A network card is pulled live from the front of a mains power unit by this plate, which closes the card's bay and holds its board; 3,000 are needed a year, for rooms up to 40 °C. Taking the bay's centre on the panel face as datum (mm; x right, y up), the bay is 52×28 with a 58×9 slot centred at y −8.1, and the panel has M3 threads at (−37.8, −9.7) and (37.8, 9.7). The 1.6 board's upper face lies at y −7.3, with 2.7 holes at x −22 and 7.5, 11 behind the panel face; on it stand an RJ45 jack 18.2 wide over its springs and 13.5 high at x −8.7, a micro-USB 8.1×2.5 at x 7.5 and an upright USB-A 7.1×13.2 at x 19.5, reaching up to 2 in front of the panel, with a reset switch at (−9.4, −9.7) and a lamp at (18.8, −9.7) below.

Three windows, two ledges and a pinhole in one small piece suit injection moulding, and a cover on mains equipment should not feed a fire, so I choose flame-retardant PC-ABS.

The plate is 67 × 33.5 mm and 2.5 mm thick. It overlaps the bay's slot by 4.5 mm at each end, and the sockets end 0.5 mm or more below its face. Two rounded lugs reach out to the panel's diagonal threads, with countersinks that keep the screw heads flush. The outline has 2° of draft.

Behind the plate, two ledges 6 mm wide, 2 mm thick and 15 mm long run under the board. A screw through each, 11 mm back, ties board and plate together, so pulling the plate pulls the board and doesn't load the sockets' solder joints. The ledges pass through the 58 mm slot, with 4 mm to spare at the outer one. A 1.2 mm pinhole keeps fingers off the reset switch.

The part in CadQuery (millimetres):

```python
"""Card faceplate. Its back lies on z = 0; the two ledges behind it carry the board."""

import cadquery as cq

SINK_M3 = (5.9, 4.5)
M3_CLEAR = 3.4
PLATE = (67, 33.5)
PLATE_T = 2.5
PLATE_BAND = 2.5
LUGS, LUG_D = [(-37.8, -9.7), (37.8, 9.7)], 10.6
CARD_TOP = -7.3
RJ45_X = -8.7
RJ45_BODY = (16, 13.5)
USB_X = 19.5
USB_BODY = (5.8, 13.2)
MICRO_X = 7.5
MICRO_BODY = (7.5, 2.5)
WINDOWS = {RJ45_X: (18.6, 14.3), USB_X: (7.6, 14), MICRO_X: (8.6, 3.5)}
RESET_X, STATUS_X, PINHOLE_Z = -9.4, 18.8, -9.7
PCB_T = 1.6
CARD_HOLES, LEDGE, LEDGE_HOLE = [(-22, 11), (MICRO_X, 11)], (6, 15, 2), 2.7
SIDES = (-1, 1)


def rounded(width, height, radius):
    return cq.Sketch().rect(width, height).vertices().fillet(radius)


w, h = PLATE
plate = cq.Workplane("XY").placeSketch(rounded(w, h, 3)).extrude(PLATE_T, taper=2)

# bevelled bands along the top and bottom
for s in SIDES:
    band = (
        cq.Workplane("YZ")
        .polyline([(s * h / 2, PLATE_T / 2), (s * h / 2, PLATE_T), (s * (h / 2 - PLATE_BAND), PLATE_T)])
        .close()
        .extrude(w, both=True)
    )
    plate = plate.cut(band)

lugs = (
    cq.Workplane("XY")
    .pushPoints([(x * 0.85, y) for x, y in LUGS])
    .slot2D(2 * 0.15 * LUGS[1][0] + LUG_D, LUG_D)
    .extrude(PLATE_T, taper=2)
)
plate = plate.union(lugs)

for (x, size), body in zip(WINDOWS.items(), (RJ45_BODY, USB_BODY, MICRO_BODY)):
    window = (
        cq.Workplane("XY", origin=(x, CARD_TOP + body[1] / 2, 0))
        .placeSketch(rounded(*size, 1.2 if x == MICRO_X else 0.4))
        .extrude(PLATE_T)
    )
    plate = plate.cut(window)
plate = plate.cut(cq.Workplane("XY").center(RESET_X, PINHOLE_Z).circle(0.6).extrude(PLATE_T))
plate = plate.cut(cq.Workplane("XY").center(STATUS_X, PINHOLE_Z).slot2D(2.6, 1.2).extrude(PLATE_T))

plate = (
    plate.copyWorkplane(cq.Workplane("XY", origin=(0, 0, PLATE_T)))
    .pushPoints(LUGS)
    .cskHole(M3_CLEAR, SINK_M3[0], 90)
)

ledges = (
    cq.Workplane("XY", origin=(0, CARD_TOP - PCB_T - LEDGE[2] / 2, 0))
    .workplane(invert=True)
    .pushPoints([(x, 0) for x, _ in CARD_HOLES])
    .rect(LEDGE[0], LEDGE[2])
    .extrude(LEDGE[1], taper=0.5)
)
ledge_holes = (
    cq.Workplane("XZ", origin=(0, CARD_TOP, 0))
    .pushPoints([(x, -y) for x, y in CARD_HOLES])
    .circle(LEDGE_HOLE / 2)
    .extrude(PCB_T + LEDGE[2])
)

result = plate.union(ledges).cut(ledge_holes)
```
